Wanted: the driven belt wheel of a robot's wrist, which also clamps the wrist's bearings. A 14-tooth HTD 3M pinion drives it by a 6 mm belt whose middle runs at z 4.5; the ratio is 3 to 1. Datum z 0 is the top of the upper bearing, on the wrist axis.

The bearing's inner ring is 25 mm in the bore and 28.8 mm outside. The outer ring, standing still, begins at 29 mm and also ends at z 0. The shaft ends at z −2, with a 13 mm bore and three M3 threads on 9.7 mm radius at 90, 210 and 330 degrees.

A slip ring, 12.5 mm in diameter, hangs through the middle. Its flange, 25 mm across and 2 mm thick, is fixed to your wheel with its underside at z 3, by three M3 screws on 9.5 mm radius at 30, 150 and 270 degrees. A fixed deck lies above at z 9.

Torque is 0.6 N m. The drive is enclosed. 200 a year.

Three times 14 gives 42 teeth, 39.3 mm over the tips. The rim runs from z 1 to 8, 7 mm for a 6 mm belt, and stays 1 mm off both the fixed bearing ring and the deck.

The wheel is made from 6061-T6 plate. Its round grooves are drilled first, and milling the outline opens them. It is then anodised.

A 28 mm land presses on the inner ring only. The 24.95 mm spigot below it centres the wheel in the ring and stops 0.4 mm above the shaft, so the screws clamp the bearings and not the shaft's end.

From above, a 30 mm pocket goes down to z 3 for the slip ring's flange. That flange lies over the wheel's own screws, so these are countersunk flush. Between them are three M3 threads for the flange. The bore is 13 mm.

The part in CadQuery (millimetres):

```python
"""Wrist wheel."""

from math import pi
import cadquery as cq

PITCH, GROOVE_D, GROOVE_DEPTH, TOOTH_R = 3, 1.9, 1.25, 0.35
WRIST_TEETH = 42
WRIST_WHEEL_Z = (1, 8)
BEARING_BORE = 25
SHAFT_TOP = -2
SHAFT_BORE = 13
SHOULDER_D = 28
FLOOR_Z = 3
SCREW_D = 3
SCREW_CLEARANCE = 3.4
SCREW_HEAD_D = 2.24 * SCREW_D


def tip_r(teeth):
    return teeth * PITCH / (2 * pi) - 0.38


def toothed(teeth):
    """HTD 3M: round grooves, which flare out over the rounded tips of the teeth."""
    return (
        cq.Sketch()
        .circle(tip_r(teeth))
        .parray(tip_r(teeth) - GROOVE_DEPTH + GROOVE_D / 2, 0, 360, teeth)
        .circle(GROOVE_D / 2, mode="s")
        .reset()
        .vertices()
        .fillet(TOOTH_R)
    )


def joint_wheel(teeth, z0, z1):
    """It stops short of its shaft's end, so that its screws clamp the bearings' inner rings and preload the pair; it also carries the slip ring."""
    return (
        cq.Workplane("XY", origin=(0, 0, z0))
        .placeSketch(toothed(teeth))
        .extrude(z1 - z0)
        # shoulder and bearing seat
        .faces("<Z").workplane()
        .circle(SHOULDER_D / 2)
        .extrude(z0)
        .faces("<Z").workplane()
        .circle((BEARING_BORE - 0.05) / 2)
        .extrude(-SHAFT_TOP - 0.4)
        # slip ring pocket
        .faces(">Z").workplane()
        .circle(30 / 2)
        .cutBlind(FLOOR_Z - z1)
        # shaft bore, wheel screws and threads for the slip ring's flange
        .copyWorkplane(cq.Workplane("XY", origin=(0, 0, FLOOR_Z)))
        .circle(SHAFT_BORE / 2)
        .cutThruAll()
        .polarArray(9.7, 90, 360, 3)
        .cskHole(SCREW_CLEARANCE, SCREW_HEAD_D, 90)
        .polarArray(9.5, 30, 360, 3)
        .hole(SCREW_D)
    )


result = joint_wheel(WRIST_TEETH, *WRIST_WHEEL_Z)
```
